On the left side of a dolly, a level arm joins a beam along the travel, 100 wide and 200 mm high, to a post that hangs further inboard and carries a drive wheel. The post is 150 mm along the travel and 120 across. Take as datum the point where the arm's axis, square to the travel, meets the beam's centre line. A 10 mm upright joint plate is centred there, its normal 33.7° from the arm's axis, running from the rear outer to the front inner corner. A second is centred 180 mm inboard, its normal 31.0° from the axis, running from the upper inner to the lower outer corner. The wheel pushes up with 30 kN, 50 mm inboard of the datum, and along the travel with 12 kN, 298 mm below the axis. Ten a year.

The arm is short, but it is bent and twisted at once, so a closed section suits it. I take S355 hollow section, 150 wide to match the post and 200 high to match the beam, so that wall meets wall across both joint plates.

At the post the bending is 30 kN × 130 mm = 3.9 kN m, or 14 MPa with an 8 mm wall. The drive force twists the arm with 12 kN × 298 mm = 3.6 kN m, about 8 MPa of shear. Stress is low; the section is set by its neighbours and by stiffness at the wheel.

Two saw cuts make the part: a mitre of 33.7° at the beam and a bevel of 31.0° at the post. Each stops at the face of its joint plate, which leaves 168 mm along the centre line.

The model, in FreeCAD:

```python
"""Left arm."""

from math import atan, cos, degrees, radians, tan

import FreeCAD as App
import Part
from FreeCAD import Vector

BEAM_W = 100
BEAM_H = 200
BEAM_WALL = 8
HALF_WIDTH = 1000
ROCKER_Y = HALF_WIDTH - BEAM_W / 2
ARM_W = 150
POST_D = 120
POST_Y = 770
MITRE_T = 10
MITRE, KNEE = degrees(atan(ARM_W / BEAM_W)), degrees(atan(BEAM_H / POST_D))


def rounded_bar(w, h, r, x, length):
    """A solid bar along X, w along Y, with its long edges rounded."""
    bar = Part.makeBox(length, w, h, Vector(x, -w / 2, -h / 2))
    return bar.makeFillet(r, [e for e in bar.Edges if e.BoundBox.XLength > length / 2])


def hollow_section(w, h, wall, x, length):
    """A cold-formed hollow section along X, w along Y."""
    outer = rounded_bar(w, h, 2 * wall, x, length)
    inner = rounded_bar(w - 2 * wall, h - 2 * wall, wall, x, length)
    return outer.cut(inner)


def slanted_end(shape, x, mitre=0, bevel=0, keep_top=True):
    """A saw cut through the X axis; keep_top keeps the side toward +X."""
    normal = Vector(1, -tan(radians(mitre)), -tan(radians(bevel)))
    waste_dir = normal * -1 if keep_top else normal
    size = 1000
    waste = Part.makeBox(size, size, size, Vector(-size / 2, -size / 2, 0))
    waste.Placement = App.Placement(Vector(x, 0, 0), App.Rotation(Vector(0, 0, 1), waste_dir)) * waste.Placement
    return shape.cut(waste)


def mitre_offset(angle):
    return MITRE_T / 2 / cos(radians(angle))


ARM_SPAN = POST_Y - ROCKER_Y + mitre_offset(90 - KNEE), -mitre_offset(90 - MITRE)


def make_right_arm():
    arm = hollow_section(ARM_W, BEAM_H, BEAM_WALL, -300, 400)
    arm = slanted_end(arm, ARM_SPAN[0], bevel=KNEE - 90)
    arm = slanted_end(arm, ARM_SPAN[1], mitre=MITRE - 90, keep_top=False)
    return arm


result = make_right_arm().mirror(Vector(0, 0, 0), Vector(0, 1, 0))
Part.show(result)
```
